- Closes the top of a cast transceiver housing and completes its shield. Datum: x from the module's front, z from the seam plane, y from the centre.
- Outside: 18.35 mm wide, top face at z 2.25. It shares the stop against the cage mouth at x 9; 40 N may land on it.
- Space above the seam behind x 67 belongs to the host's socket. The housing's nose ends at x 8.1.
- Above the seam stand the housing's port roof, to z 1.3, y ±6.05 and x 10.65, but cut back to 1.6 mm from the axes of the two front screws, and behind it the optics with their retainer, to z 0.8 and y ±5.3.
- The latch slider's corners slope up through the seam at y ±8.68 to ±9.18, from (x 9.4, z -0.2) to (x 8.1, z 1.1). Its springs lie in pockets open at the seam, x 13.6 to 22.2, from y ±6.8 outward; the cover closes them.
- Pilot holes for M1.4 countersunk screws: (11.3, ±7.2), (63.8, ±6.8), (64.5, 0).
- Soft beads at y ±6.5 to ±8.1, x 13 to 61.7, 0.6 wide and 1.0 high, need 0.2 mm of squeeze.
- A soft wall at x 11 to 12 reaches z 1.65 and needs the same.
- Board edge at y 6.8; housing wall inside at y 7.75, x 32.5 to 56.5.
- Carries a label 38.8 x 15.8 x 0.1 mm.
- 100,000 a year.

A zinc die casting gives the grooves, bosses and stop flange in one shot, and a plain two-part die makes it. Nickel plating keeps the joint conductive.

The roof is 0.8 mm thick, so its inside lies at z 1.45 and squeezes the soft wall by 0.2 mm. The bead grooves are 0.8 mm deep for the same squeeze, and 0.15 mm wider than the bead on each side. Between board and housing wall there is 0.95 mm free. A lip 0.65 mm thick and 2 mm deep hangs there, laps the seam and stiffens the long sides.

The flange stands 1.8 mm above the top face and is 0.8 mm thick. With 40 N at its edge the root sees 40 x 1.8 / 1.96 mm³ = 37 MPa, which is light for zinc. Bosses stand over the five pilot holes. The label lies in a 0.15 mm recess, below the face that slides in the cage; 0.65 mm of roof remains there.

CAD program (FreeCAD, mm):

```python
"""Cover. Here z runs from 9.25 mm below the seam plane; x and y are as in the brief."""

import math

import FreeCAD as App
import Part
from FreeCAD import Vector

WIDTH = 18.35
HEIGHT = 8.5
STOP_X = 9
SIDE = WIDTH / 2
SINK_Z = 3  # the face on which the host's heat sink rides
LABEL_Z = SINK_Z + HEIGHT
SEAM_Z = LABEL_Z - 2.25
WALL = 0.9
PLAY = 0.05
CLEAR = 0.15
PLATE, DRAFT, ROOT_R = 0.8, 2, 0.3
ROOF_Z = LABEL_Z - PLATE
FLANGE_Z1 = 13.3
COVER_X = 8.2
COVER_END = 66
BOARD_GAP = 0.2
REAR_WALL_X = COVER_END - WALL
LABEL_X = 40.9
LABEL_L = 38.8
LABEL_W = 15.8
LABEL_R = 1
RECESS = 0.15
CATCH_X = 1.2
PORT_END = CATCH_X + 8.75
BULKHEAD_X = PORT_END + 0.7
SQUEEZE = 0.2
SEAT_Y = 5.5
BAY_Y = 6.2
TRAY_Y = 7.75
LEDGE_END = 27.5
LATCH_WALL_END = 31.5
REAR_LEDGE = 58
BEAD_W, BEAD_H, BEAD_R, BEAD_Y, BEAD_IN = 0.6, 1, 1, 8.1, 6.5
BEAD = [(13, BEAD_IN), (LEDGE_END - 0.5, BEAD_IN), (LEDGE_END + 1.1, BEAD_Y), (REAR_LEDGE - 1.1, BEAD_Y), (REAR_LEDGE + 0.5, BEAD_IN), (REAR_LEDGE + 3.7, BEAD_IN)]
GROOVE_Z, LIP_Y, LIP_H = SEAM_Z + BEAD_H - SQUEEZE, 6.95, 2
BOARD_X = 24
SCREW_HEAD = 2
SCREW_RIM = 0.18
SCREW_SUNK = 0.1
FRONT_SCREWS = [(11.3, -7.2), (11.3, 7.2)]
REAR_SCREWS = [(63.8, -6.8), (63.8, 6.8)]
MIDDLE_SCREW = (64.5, 0)
SCREWS = [*FRONT_SCREWS, *REAR_SCREWS, MIDDLE_SCREW]
CLEAR_D = 1.5
BOSS_D = 2.8
GUSSET = 1.3


def block(x0, x1, y0, y1, z0, z1):
    """A box between two corners."""
    return Part.makeBox(x1 - x0, y1 - y0, z1 - z0, Vector(x0, y0, z0))


def joints(corners, z=0):
    """Start, middle, end, centre and turn in degrees of the arc at each of the anticlockwise corners."""
    found = []
    for (u0, v0, *_), (u, v, *radius), (u1, v1, *_) in zip(corners[-1:] + corners[:-1], corners, corners[1:] + corners[:1]):
        a = Vector(v0 - v, u - u0, 0).normalize()
        b = Vector(v - v1, u1 - u, 0).normalize()
        turn = math.copysign(math.degrees(a.getAngle(b)), a.cross(b).z)
        r = math.copysign(radius[0] if radius else 0, turn)
        centre = Vector(u, v, z) + (a + b) * (r / (1 + a.dot(b)))
        found.append((centre - a * r, centre - (a + b).normalize() * r, centre - b * r, centre, turn))
    return found


def outline(corners, z=0):
    """A face through corners (u, v) or (u, v, radius)."""
    bends = joints(corners, z)
    edges = []
    for (start, middle, end, *_), following in zip(bends, bends[1:] + bends[:1]):
        if not start.isEqual(end, 1e-6):
            edges.append(Part.Arc(start, middle, end).toShape())
        edges.append(Part.makeLine(end, following[0]))
    return Part.Face(Part.Wire(edges))


def tapered(corners, z0, z1, draft):
    """A solid that narrows upwards from its corners, with cones around the inner ones."""
    up = Vector(0, 0, z1 - z0)
    inset = (z1 - z0) * math.tan(math.radians(draft))
    bends = joints(corners, z0)
    wedges = []
    for (start, _, end, centre, turn), following in zip(bends, bends[1:] + bends[:1]):
        along = following[0] - end
        inward = Vector(-along.y, along.x, 0).normalize() * inset
        section = Part.Face(Part.makePolygon([end, end + up, end + up + inward, end]))
        wedges.append(section.extrude(along))
        if turn < 0 or not start.isEqual(end, 1e-6):
            wedges.append(section.revolve(centre, Vector(0, 0, math.copysign(1, -turn)), abs(turn)))
    return outline(corners, z0).extrude(up).cut(wedges).Solids[0]


def mirrored(half):
    """Corners on +y with their images on -y, anticlockwise."""
    return [(x, -y, *radius) for x, y, *radius in half] + half[::-1]


def groove_corners():
    """The seam gasket's groove on +y, around the middle line of the bead with its 45 degree bends."""
    half = BEAD_W / 2 + CLEAR
    miter = half * math.tan(math.radians(22.5))
    tight, wide = BEAD_R - CLEAR, BEAD_R + BEAD_W + CLEAR
    (x0, y0), *bends, (x1, y1) = BEAD
    shifts = (-miter, -miter, miter, miter)
    outer = [(x + s, y + half, r) for (x, y), s, r in zip(bends, shifts, (tight, wide, wide, tight))]
    inner = [(x - s, y - half, r) for (x, y), s, r in zip(bends, shifts, (wide, tight, tight, wide))]
    return [(x0, y0 - half), *inner, (x1, y1 - half), (x1, y1 + half), *outer[::-1], (x0, y0 + half)]


profile = [(COVER_X, SEAM_Z + GUSSET), (COVER_X + GUSSET, SEAM_Z), (COVER_END, SEAM_Z), (COVER_END, LABEL_Z, 0.4), (COVER_X, LABEL_Z)]
section = outline(profile).rotated(Vector(0, 0, 0), Vector(1, 0, 0), 90).translated(Vector(0, SIDE, 0))
cover = section.extrude(Vector(0, -WIDTH, 0))
top_edges = [e for e in cover.Edges if e.CenterOfMass.z > LABEL_Z - 0.001 and abs(e.CenterOfMass.y) > SIDE - 0.001]
cover = cover.makeFillet(0.2, top_edges)

# Flange that stops the module on the cage
flange = block(COVER_X, STOP_X, -SIDE, SIDE, ROOF_Z, FLANGE_Z1)
flange_edges = [e for e in flange.Edges if e.CenterOfMass.z > FLANGE_Z1 - 0.001 and abs(e.CenterOfMass.y) > SIDE - 0.001]
cover = cover.fuse(flange.makeFillet(1, flange_edges))

# Hollow; the broad rims close on the EMI gasket and over the spring pockets, and stand clear of the board
hollow = mirrored([(COVER_X - 1, BAY_Y), (BULKHEAD_X + CLEAR, BAY_Y), (BULKHEAD_X + CLEAR, SEAT_Y), (LEDGE_END, SEAT_Y), (LEDGE_END + 1.5, LIP_Y),
                   (REAR_LEDGE - 1.5, LIP_Y), (REAR_LEDGE, SEAT_Y), (REAR_WALL_X, SEAT_Y, 0.6)])
pocket = tapered(hollow, SEAM_Z, ROOF_Z, DRAFT)
roof = max(pocket.Faces, key=lambda face: face.CenterOfMass.z)
cover = cover.cut(pocket.makeFillet(ROOT_R, roof.Edges))
cover = cover.cut(block(BOARD_X - 0.5, COVER_END, -LIP_Y, LIP_Y, SEAM_Z, SEAM_Z + BOARD_GAP))

# lips that lap the seam and stiffen the cover, and grooves for the seam gaskets
lip = block(LATCH_WALL_END + 1.5, REAR_LEDGE - 2, LIP_Y, TRAY_Y - CLEAR, SEAM_Z - LIP_H, SEAM_Z)
groove = outline(groove_corners(), SEAM_Z).extrude(Vector(0, 0, GROOVE_Z - SEAM_Z))
cover = cover.fuse(lip).fuse(lip.mirror(Vector(0, 0, 0), Vector(0, 1, 0)))
cover = cover.cut(groove).cut(groove.mirror(Vector(0, 0, 0), Vector(0, 1, 0)))

# bosses
boss_h = ROOF_Z - SEAM_Z
boss_top_r = BOSS_D / 2 + boss_h * math.tan(math.radians(DRAFT))
for x, y in SCREWS:
    cover = cover.fuse(Part.makeCone(BOSS_D / 2, boss_top_r, boss_h, Vector(x, y, SEAM_Z)))

label_x, label_y, label_r = LABEL_L / 2 + 0.2, LABEL_W / 2 + 0.2, LABEL_R + 0.2
label = outline([
    (LABEL_X - label_x, -label_y, label_r),
    (LABEL_X + label_x, -label_y, label_r),
    (LABEL_X + label_x, label_y, label_r),
    (LABEL_X - label_x, label_y, label_r),
], LABEL_Z - RECESS).extrude(Vector(0, 0, 1))
cover = cover.cut(label)

# countersunk holes, open above the screw heads
seat_z = LABEL_Z - SCREW_SUNK - SCREW_RIM + PLAY
head_r = SCREW_HEAD / 2 + PLAY
sink_h = head_r - CLEAR_D / 2
for x, y in SCREWS:
    cover = cover.cut(Part.makeCylinder(head_r, 1, Vector(x, y, seat_z)))
    cover = cover.cut(Part.makeCone(CLEAR_D / 2, head_r, sink_h, Vector(x, y, seat_z - sink_h)))
    cover = cover.cut(Part.makeCylinder(CLEAR_D / 2, seat_z - SEAM_Z + 1, Vector(x, y, SEAM_Z - 1)))

result = cover.removeSplitter()
Part.show(result)
```
